In the tail linkage of a tricopter, a ball joint must stand ahead of the arm that it moves, in line with the servo's horn. An M2 screw runs through ball, this part and arm into a nut; the ball's centre lies 9.5 mm ahead of the arm's face, and the ball's own foot, 4 mm across, ends 3.2 behind that centre. The link pulls sideways on the ball with up to 13 N and reverses constantly in flight, outdoors in dry weather; one is needed.

What remains between foot and arm is 9.5 - 3.2 = 6.3 mm, so that is the length. The pull bends the stack at the arm with 13 x 9.5 = 124 N mm. On the core of a bare M2 screw that would be over 350 MPa, reversing all the time.

A clamped tube takes the bending instead. With 4 mm outside, the same as the ball's foot, and a 2.2 bore for the screw, the stress falls to about 22 MPa. I turn it from brass C360, which cuts cleanly at this size and doesn't rust. Both ends are faced square, because the screw's clamp has to keep them shut.

The model, in build123d:

```python
"""Ball spacer."""

from build123d import *

M2_CLEAR = 2.2
TUBE_H = 25
BOOM_END = -380
PROP_SEAT = 46
HUB_H = 6
PROP_WASHER = (5.2, 13, 2)  # bore, outside, thickness
SPINNER = (12, 14)  # the pointed nut: across, high
SPINNER_Z = PROP_SEAT + HUB_H + PROP_WASHER[2]
SEAT_Z = SPINNER_Z + SPINNER[1]
AXIS_Z = SEAT_Z + TUBE_H / 2
TILT_GAP = 1
CRADLE_Y = BOOM_END - TILT_GAP
ARM_R = 18.5
SERVO_W = 12.2
SERVO_UP = 6.8
SERVO_BOSS = (11.6, 4)
SPLINE_H = 3
HORN_R = 17
HORN_TOP = SERVO_UP + SERVO_BOSS[1] + SPLINE_H + 1.2
MOUNT_T = 2
SERVO_X = 1
SERVO_Y = -356.5
SERVO_Z = SEAT_Z - MOUNT_T - SERVO_W / 2
BALL_STAND = 3.2
LINK_LEAN = 2  # the arm's ball stands ahead of the horn's, over the middle of its arc
HORN_BALL = Vector(SERVO_X + HORN_TOP + BALL_STAND, SERVO_Y - HORN_R, SERVO_Z)
ARM_BALL = Vector(ARM_R, HORN_BALL.Y + LINK_LEAN, AXIS_Z)
BALL_SPACER_D = 4
BALL_SPACER_L = ARM_BALL.Y - BALL_STAND - CRADLE_Y
bore = M2_CLEAR
outside = BALL_SPACER_D
length = BALL_SPACER_L
start = 0

with BuildPart() as solid:
    with BuildSketch(Plane.XY.offset(start)):
        Circle(outside / 2)
        Circle(bore / 2, mode=Mode.SUBTRACT)
    extrude(amount=length)

result = solid.part
```
